- Closes an access hole in a submersible's cabin floor, over cable fittings that are inspected between dives.
- The hole is 400 mm across, in 10 mm aluminium plate. Its centre is the datum.
- The floor has four M6 threads at radius 215 mm, at 45° to the centre line.
- Equipment beside the hole leaves a circle 520 mm across.
- People walk over it: 1,000 N on a heel 100 mm across, in the middle.
- It should be low enough not to trip anyone, and one person must lift it out.
- Dry cabin; three needed a year.

A flat disc laid on the floor needs no rebate in the plate below, so I accept a small step. It is 5 mm 5052-H32, laser cut, 460 mm across, and laps the hole by 30 mm all round. The screw circle falls in the middle of that lap.

A heel in the centre gives about 54 MPa, taking the disc as freely supported on the hole's edge, and it sags about 2.3 mm. That is well inside the alloy's yield of nearly 200 MPa.

The disc weighs a little over 2 kg. Four 6.6 mm clearance holes take M6 screws, and 12 mm screws leave 7 mm in the floor's thread. Its symmetry lets it go back in any quarter turn.

The model, in CadQuery:

```python
"""Manhole cover."""

import cadquery as cq

CLEAR = {3: 3.4, 4: 4.5, 5: 5.5, 6: 6.6, 8: 9, 10: 11, 12: 13.5, 16: 17.5, 20: 22}
MANHOLE_D = 400
MANHOLE_LAP = 30
SKIN_T = 5


def make_manhole_cover():
    return (
        cq.Workplane("XY")
        .circle((MANHOLE_D + 2 * MANHOLE_LAP) / 2)
        .polarArray((MANHOLE_D + MANHOLE_LAP) / 2, 45, 360, 4)
        .circle(CLEAR[6] / 2)
        .extrude(SKIN_T)
    )


result = make_manhole_cover()
```
